A vacuum gripper lifts 30 kg cartons by their tops. Its body spreads the vacuum to the cups and carries the load up to the robot.

Datum: middle of the top face, x lengthwise.
- Below: 21 cups with G1/8 threads, seven along x at a pitch of 43, three across at 45.
- Above: a mounting plate with four M6 screws at x = ±46, y = ±47.
- Air fittings, G1/8, on top at (-80, -24) and (-130, -30).
- Inside: an ejector Ø20, 130 long, along x at y = -24, its axis 28 below the top. It enters from the -x end.
- Each end is closed by a cap on a flat gasket, with four M4 screws at y = ±57, 17 above and below mid-height.
- Everything must fit on a carton top of 400 x 300.
- Vacuum of 0.6 bar. Low weight. 150 a year.

The body is a vacuum chamber with the same section all along, so it is extruded in 6063-T6. A year's need is only about 43 m, but a die for one hollow section is cheap, while milling a chamber 288 deep from the ends is not.

The section is 130 x 50. The outer cups stand at x = ±129, and 288 of length gives them metal all round. The floor is 6 thick for the cups' G1/8 threads; the roof is 5 and the side walls 4, or 2.8 behind a groove.

The chamber isn't a plain rectangle. Its corners stay solid where screws need metal: 14 wide below for the M4 end screws, 25 wide and 17 deep above, where the M6 threads from the mounting plate also end. These are blind, so they can't leak. Between them the chamber still has room for the ejector.

The ends are milled flat for the gaskets, and the ports drilled and tapped.

The part in CadQuery (millimetres):

```python
"""Gripper body. The origin is the middle of the body, so the top face, the brief's datum, lies at z = 25."""

import math
import cadquery as cq

STEM_PLATE_BOLTS = (92, 94)
GRIPPER, GRIPPER_WALL, GRIPPER_FLOOR, GRIPPER_PORTS = (288, 130, 50), 4, 6, (114, 34)
CUPS = (7, 3)
CUP_PITCH = (43, 45)
SUPPLY_AT, SENSE_AT = (-80, -24), (-130, -30)
G18 = 9.73  # G1/8 port
PITCH = {4: 0.7, 6: 1}


def rounded_outline(points):
    """A sketch through points; a corner (x, y, r) is rounded."""
    outline = cq.Sketch().polygon([p[:2] for p in points + points[:1]])
    for x, y, r in (p for p in points if len(p) > 2):
        outline = outline.vertices(cq.selectors.NearestToPointSelector((x, y, 0))).fillet(r).reset()
    return outline


def tapped(d, depth):
    """A blind tapped hole, down from the origin; it goes on at the drill's size and ends in its point of 140 degrees."""
    core = d - PITCH[d]
    drilled = depth + round(2.5 * PITCH[d], 1)
    tip = drilled + core / 2 * math.tan(math.radians(20))
    return (
        cq.Workplane("XZ")
        .polyline([(0, 0), (d / 2, 0), (d / 2, -depth), (core / 2, -depth), (core / 2, -drilled), (0, -tip)])
        .close()
        .revolve(360, (0, 0), (0, 1))
        .val()
    )


def drill(plane, pattern, hole):
    """The holes at the corners of a pattern (w, h) on a plane."""
    return (
        cq.Workplane(plane)
        .rect(*pattern, forConstruction=True)
        .vertices()
        .eachpoint(lambda at: hole.moved(at), useLocalCoordinates=True)
    )


def gripper_section():
    """The extrusion's outline, with two grooves in each side, and its vacuum chamber."""
    w, h = GRIPPER[1] / 2, GRIPPER[2] / 2
    side = [(w, -h, 2), *[p for z in (-4, 13) for p in ((w, z - 1.5), (w - 1.2, z - 1), (w - 1.2, z + 1), (w, z + 1.5))], (w, h, 2)]
    chamber = [(w - 14, -h + GRIPPER_FLOOR, 1), (w - 14, -h + 13, 2), (w - GRIPPER_WALL, -h + 13, 2), (w - GRIPPER_WALL, h - 17, 2), (w - 25, h - 17, 3), (w - 25, h - GRIPPER_WALL - 1, 3)]
    return [half + [(-y, z, *r) for y, z, *r in reversed(half)] for half in (side, chamber)]


outside, chamber = gripper_section()
body = cq.Workplane("YZ").placeSketch(rounded_outline(outside)).extrude(GRIPPER[0] / 2, both=True)
body = body.cut(cq.Workplane("YZ").placeSketch(rounded_outline(chamber)).extrude(GRIPPER[0] / 2, both=True))

cups = (
    cq.Workplane("XY", origin=(0, 0, -GRIPPER[2] / 2))
    .rarray(*CUP_PITCH, *CUPS)
    .circle(G18 / 2)
    .extrude(GRIPPER_FLOOR)
)
ports = (
    cq.Workplane("XY", origin=(0, 0, GRIPPER[2] / 2))
    .pushPoints([SUPPLY_AT, SENSE_AT])
    .circle(G18 / 2)
    .extrude(-(GRIPPER_WALL + 1))
)
body = body.cut(cups).cut(ports)

top = cq.Plane((0, 0, GRIPPER[2] / 2), (1, 0, 0), (0, 0, 1))
body = body.cut(drill(top, STEM_PLATE_BOLTS, tapped(6, 12.5)))
for s in (-1, 1):
    end = cq.Plane((s * GRIPPER[0] / 2, 0, 0), (0, s, 0), (s, 0, 0))
    body = body.cut(drill(end, GRIPPER_PORTS, tapped(4, 12)))

result = body
```
